- A small underwater vehicle is heavy towards its stern. This piece adds at least 0.65 N of net lift on each side, centred near x 55.
- Datum: vehicle's centre; x aft, h up, y outboard, in mm.
- It sits on the inner face of a flat side plate, at y 129.
- Above: the plate's folded rail, whose inside bend begins at h 64.
- Below: a thruster duct reaches up to h 31 between x 35 and 78.
- Aft: a pump can begins at x 120.
- Inboard: hull clamps, 89 in radius about the vehicle's axis.
- On the plate at x 50, h 42 stands an M4 locknut, 8.1 across corners, with its screw's end 7 proud. It must stay reachable.
- Fresh water, 5 m. Four are needed a year.

The gap between duct and rail is 33 mm high, so length and thickness must supply the volume. Closed-cell foam of 100 kg/m³ nets 0.9 g per cm³; 0.65 N needs 74 cm³.

The block is cut from 25 mm sheet to 114 × 31 mm. Less its hole that is 84 cm³, or 0.75 N. It runs from x −2 to 112, which puts its middle at x 55 and leaves 8 mm before the pump can. From h 33 to 64 it clears the duct by 2 mm and stops where the rail's bend begins, so it lies flat on the plate.

It is bonded there, because screws would need more holes in the plate for a piece of under 10 g. A 13 mm hole goes right through over the locknut, 2.4 mm clear of its corners, and keeps the nut open from inboard.

CAD program (build123d, mm):

```python
"""Inner float. X is the vehicle's x and Y its height h, both from the vehicle's centre; Z runs through the thickness from one broad face, and either face can lie on the plate."""

from functools import cache
from math import radians, tan
from build123d import *

Z = Vector(0, 0, 1)
FLOAT_X, FLOAT_H, FLOAT_T, FLOAT_R, FLOAT_POINTS = (-58, 78), (34, 78), 25, 5, [(-49, 42), (50, 42)]
INNER_FLOAT_X, INNER_FLOAT_H, FLOAT_NUT_ROOM = (-2, 112), (33, 64), 13  # bonded inside each side plate, under its rail


def on(at, z, x=None):
    """The place at `at` whose Z points along z."""
    return Plane(Vector(at), x_dir=x, z_dir=z).location


def half_section(points):
    """A face in XZ through (radius, z) corners, to revolve."""
    with BuildSketch(Plane.XZ) as section:
        Polygon(*points, align=None)
    return section.sketch


def drilled(at, along, d, depth, through=True, **more):
    return {"at": tuple(at), "along": tuple(along), "d": d, "depth": depth, "through": through, **more}


def drills(holes):
    """The room that these holes take: thread, drill, point and countersink."""
    tools = []
    for hole in holes:
        r, depth = hole.get("ream", hole["d"]) / 2, hole["depth"]
        mouth = hole.get("tap", 2 * r) / 2
        line = [(hole["countersink"] / 2, 0), (mouth, hole["countersink"] / 2 - mouth)] if "countersink" in hole else [(mouth, 0)]
        if hole["through"]:
            line += [(mouth, depth), (0, depth)]
        else:
            line += [(mouth, hole["tap_depth"]), (r, hole["tap_depth"])] if "tap" in hole else []
            line += [(r, depth), (0, depth + r / tan(radians(59)))]
        tools.append(on(hole["at"], hole["along"]) * Solid.revolve(half_section([(0, 0), *line]).face(), 360, Axis.Z))
    return tools


def float_outline(x=FLOAT_X, h=FLOAT_H):
    with BuildSketch() as outline:
        with Locations((sum(x) / 2, sum(h) / 2)):
            RectangleRounded(x[1] - x[0], h[1] - h[0], FLOAT_R)
    return outline.sketch


INNER_FLOAT_HOLES = [drilled((*FLOAT_POINTS[1], FLOAT_T), -Z, FLOAT_NUT_ROOM, FLOAT_T)]


@cache
def make_inner_float():
    with BuildPart() as block:
        extrude(float_outline(INNER_FLOAT_X, INNER_FLOAT_H), FLOAT_T)
        add(drills(INNER_FLOAT_HOLES), mode=Mode.SUBTRACT)
    return block.part


result = make_inner_float()
```
